The gap between a servo's 14 mm shaft and the 17 mm bore of a slotted hub has to be filled so that a clamp outside can grip the shaft. From the bottom of the hub's socket, the hub ends at 9.5 mm and the clamp at 11 mm. A 2 mm pin comes in radially at 6 mm height and should keep the filler from leaving with the motor, without hindering the squeeze. The joint passes 3.8 N m at peak, turns at 2,000 rpm and is undone whenever a motor is changed. 800 a year are needed.

The filler has to pass the clamp's squeeze on to the shaft, so it must close easily and start from a close fit. It is a plain bush of C45, turned from bar and blackened.

The outside is 16.99 mm, just 0.01 mm under the socket, and the bore is 14 H7. Little of the clamp's force is then spent on closing gaps. A 1 mm slit along one side lets the 1.5 mm wall shrink onto the shaft.

At 11 mm long it fills the socket and ends flush with the clamp. The hole for the pin is 2.5 mm wide, so the bush is held in place but can still move as it is squeezed. Bevels at the motor end of the bore and the inner end of the outside lead both fits in.

The model, in CadQuery:

```python
"""Reducing bush."""

import cadquery as cq

EDGE = 0.3  # broken edges
MOTOR_SHAFT = 14
CLAMP_H = 10
CLAMP_Z = 64
SLIT_W = 1
KEEPER_HOLE = 2.5
KEEPER_ANGLE = -45
KEEPER_Z = CLAMP_Z + CLAMP_H / 2
BUSH_D, BUSH_H, BUSH_FIT = 17, 11, 0.01  # a close fit, so that the clamp bends little
BUSH_Z = CLAMP_Z + CLAMP_H - BUSH_H

bush = (
    cq.Workplane("XY")
    .circle((BUSH_D - BUSH_FIT) / 2)
    .circle(MOTOR_SHAFT / 2)  # 14 H7 for the servo's shaft
    .extrude(BUSH_H)
)
bush = bush.faces("<Z").edges(cq.selectors.RadiusNthSelector(-1)).chamfer(EDGE)
bush = bush.faces(">Z").edges(cq.selectors.RadiusNthSelector(0)).chamfer(EDGE)

slit = (
    cq.Workplane("XY", origin=(-BUSH_D, 0, 0))
    .box(BUSH_D, SLIT_W, BUSH_H, centered=(False, True, False))
)
keeper_hole = (
    cq.Workplane("YZ", origin=(BUSH_D / 2, 0, KEEPER_Z - BUSH_Z))
    .circle(KEEPER_HOLE / 2)
    .extrude(-BUSH_D / 2)
    .rotate((0, 0, 0), (0, 0, 1), KEEPER_ANGLE)
)

result = bush.cut(slit).cut(keeper_hole)
```
